This upright carries the left side of a panelboard interior on two box studs, up to 3/8 inch, 685.8 mm apart; 20,000 are needed a year. Measured from the middle of its front face, which stands 24 mm in front of the box's back, five plastic covers each bring a 3 mm dowel 3.3 mm inboard, at heights from -74.9 in steps of 76.2, and two hooks 8.75 above and below it, 9 mm wide and 1.6 thick, with their outer faces 2.4 mm outboard and 0.9 mm barbs beyond these that catch behind 2 mm of metal. On the middle line 10-32 tapping screws enter at -300, -180, -160, -132 and +287, and accessories need 3.6 mm holes 3.8 outboard, at five heights from -113 in steps of 76.2. Two spare 7 mm holes are wanted on the middle line, at -323.5 and +323.5. A plastic saddle with a 22.4 mm channel straddles it, room is wanted round the foot of each stud, and the rail hangs up to 125 N indoors while earthing what is screwed to it.

A long part with many accurate holes and a light load suits galvanised strip, DX51D, 2 mm thick. It is parted, formed in a press and then pierced, so that bending cannot shift the holes.

The section is a channel 22 wide and 24 deep, open to the back. It slips into the 22.4 mm saddle, and its legs stand on the box. Bends of 2 mm inside radius leave 14 mm of flat web, and every hole and slot lies within it, the 12.5 mm stud holes included. These leave 3 mm of play on a 3/8 inch stud.

Dowel holes are 3.4 mm and hook slots 3 x 10. A 9 mm hook has 0.5 mm each way, more than the dowel's 0.2, so the dowel takes the weight first. The tapping screws get 4.1 mm holes.

Over the last 39 mm at each end the legs are cut back by 6 mm to clear the studs' feet. A bead 0.8 mm high stiffens the web there. Overall length is 712 mm.

CAD program (build123d, mm):

```python
"""Left rail."""

from collections import namedtuple
from build123d import *

Thread = namedtuple("Thread", "d pitch drill")
INCH = 25.4
UNF10 = Thread(4.83, INCH / 32, 4.1)  # 10-32
SIDES = (-1, 1)
ROW_PITCH = INCH
COVERS, COVER_ROWS = 5, 3
ROWS = COVERS * COVER_ROWS
COVER_PITCH = COVER_ROWS * ROW_PITCH
STACK_LENGTH = ROWS * ROW_PITCH
STACK_BOTTOM = 243
STACK_MID, STACK_TOP = STACK_BOTTOM + STACK_LENGTH / 2, STACK_BOTTOM + STACK_LENGTH
COVER_YS = [(k - (COVERS - 1) / 2) * COVER_PITCH for k in range(COVERS)]
MOUNT_WIDTH, MOUNT_HEIGHT, MOUNT_HOLE = 265.2, 685.8, 12.5
RAIL_LENGTH, RAIL_WIDTH, RAIL_DEPTH = 712, 22, 24
RAIL_T, RAIL_BEND = 2, 2
RAIL_X, RAIL_MID = MOUNT_WIDTH / 2, RAIL_LENGTH / 2
RELIEF_LENGTH, RELIEF_DEPTH = 39, 6
BEAD_LENGTH, BEAD_WIDTH, BEAD_HEIGHT, BEAD_TAPER = 44, 6.5, 0.8, 60
SPARE_HOLE, SPARE_HOLE_Y = 7, 323.5
KIT_HOLE, KIT_HOLE_X = 3.6, 136.4
SNAP_SLOT_WIDTH, SNAP_SLOT_LENGTH, SNAP_SLOT_CORNER = 3, 10, 0.5
DOWEL_X = 129.3
DOWEL_HOLE = 3.4
SEAM = 0.2
FINGER_PITCH = 17.5
FINGER_OUT = 135
NEUTRAL_LEVEL = 116
SUPPORT_SCREW_Y = 60
BONDING_Y = 80
BRACKET_OFFSET = 19
BRACKET_LEVELS = [STACK_BOTTOM - BRACKET_OFFSET, STACK_TOP + BRACKET_OFFSET]
RAIL_LEG = (RAIL_WIDTH - RAIL_T) / 2
RAIL_HALF = [(RAIL_LEG, -RAIL_T / 2), (RAIL_LEG, -RAIL_DEPTH)]


def symmetric(half):
    """An outline from its right half, which is given from the middle outward."""
    return [(-x, *rest) for x, *rest in reversed(half)] + list(half)


def outline(points):
    """A face through the points; a third number is the radius at that corner."""
    points = [tuple(point) for point in points]
    if sum(a[0] * b[1] - a[1] * b[0] for a, b in zip(points, points[1:] + points[:1])) < 0:
        points.reverse()
    with BuildSketch(mode=Mode.PRIVATE) as shape:
        with BuildLine():
            Polyline(*[point[:2] for point in points], close=True)
        make_face()
        for x, y, radius in (point for point in points if any(point[2:])):
            fillet(shape.vertices().sort_by_distance((x, y))[0], radius)
    return shape.sketch.face()


def folded(points, thickness, radius):
    """The section of a sheet along a middle line, each corner bent to the inside radius."""
    path = [Vector(p) for p in points]
    ways = [(b - a).normalized() for a, b in zip(path, path[1:])]
    left, right, bends = [], [], []
    for point, before, after in zip(path, [ways[0], *ways], [*ways, ways[-1]]):
        mitre = Vector(0, 0, 1).cross(before + after) * (thickness / 2 / (1 + before.dot(after)))
        left.append(point + mitre)
        right.append(point - mitre)
        turn = before.cross(after).Z
        if abs(turn) > 1e-6:
            inward = mitre if turn > 0 else -mitre
            bends += [(point + inward, radius), (point - inward, radius + thickness)]
    with BuildSketch(mode=Mode.PRIVATE) as section:
        add(outline(left + right[::-1]))
        for corner, r in bends:
            fillet(section.vertices().sort_by_distance(corner)[0], r)
    return section.sketch.face()


def lengthwise(section, y0, y1, mode=Mode.ADD):
    """Extrudes a section (x, z) from y0 to y1."""
    extrude(Plane.XZ.offset(-y0) * section, amount=y1 - y0, dir=(0, 1, 0), mode=mode)


def holes(places, diameter):
    with Locations(*places):
        Hole(diameter / 2)


RAIL_HOLES = {
    MOUNT_HOLE: [(0, s * MOUNT_HEIGHT / 2) for s in SIDES],
    SPARE_HOLE: [(0, s * SPARE_HOLE_Y) for s in SIDES],
    KIT_HOLE: [(KIT_HOLE_X - RAIL_X, STACK_BOTTOM + k * COVER_PITCH - RAIL_MID) for k in range(COVERS)],
    DOWEL_HOLE: [(DOWEL_X - RAIL_X, STACK_MID + y - RAIL_MID) for y in COVER_YS],  # under the phase covers
    # For the tapping screws of brackets, neutral support and bonding kit
    UNF10.drill: [(0, z - RAIL_MID) for z in BRACKET_LEVELS + [NEUTRAL_LEVEL + y for y in (-SUPPORT_SCREW_Y, SUPPORT_SCREW_Y, BONDING_Y)]],
}
SNAP_SLOTS = [(FINGER_OUT + SEAM / 2 - SNAP_SLOT_WIDTH / 2 - RAIL_X, STACK_MID + y + s * FINGER_PITCH / 2 - RAIL_MID) for y in COVER_YS for s in SIDES]


def bead(face, mode=Mode.ADD):
    """One face of the beads that run in from the ends of a rail."""
    with BuildSketch(Plane.XY.offset(face), mode=Mode.PRIVATE) as feet:
        with GridLocations(0, RAIL_LENGTH, 1, 2):
            SlotOverall(2 * BEAD_LENGTH, BEAD_WIDTH, rotation=90)
    extrude(feet.sketch, amount=BEAD_HEIGHT, taper=BEAD_TAPER, mode=mode)


def make_right_rail():
    """Channel, open to the back and drawn lying on it: Y points up the panel, Z to the front. Origin: the middle of its face."""
    with BuildPart() as rail:
        lengthwise(folded(symmetric(RAIL_HALF), RAIL_T, RAIL_BEND), -RAIL_MID, RAIL_MID)
        # The legs are cut back over the studs of the box, and a bead stiffens the web there.
        with Locations(*[(0, s * RAIL_MID, -RAIL_DEPTH) for s in SIDES]):
            Box(2 * RAIL_WIDTH, 2 * RELIEF_LENGTH, 2 * RELIEF_DEPTH, mode=Mode.SUBTRACT)
        bead(0)
        bead(-RAIL_T, Mode.SUBTRACT)
        Box(2 * RAIL_WIDTH, RAIL_LENGTH, 3 * RAIL_DEPTH, mode=Mode.INTERSECT)
        for diameter, places in RAIL_HOLES.items():
            holes(places, diameter)
        with BuildSketch():
            with Locations(*SNAP_SLOTS):
                RectangleRounded(SNAP_SLOT_WIDTH, SNAP_SLOT_LENGTH, SNAP_SLOT_CORNER)
        extrude(amount=-RAIL_T, mode=Mode.SUBTRACT)
    return rail.part


piece = make_right_rail()

with BuildPart() as other:
    add(piece)
    mirror(about=Plane.YZ, mode=Mode.REPLACE)

result = other.part
```
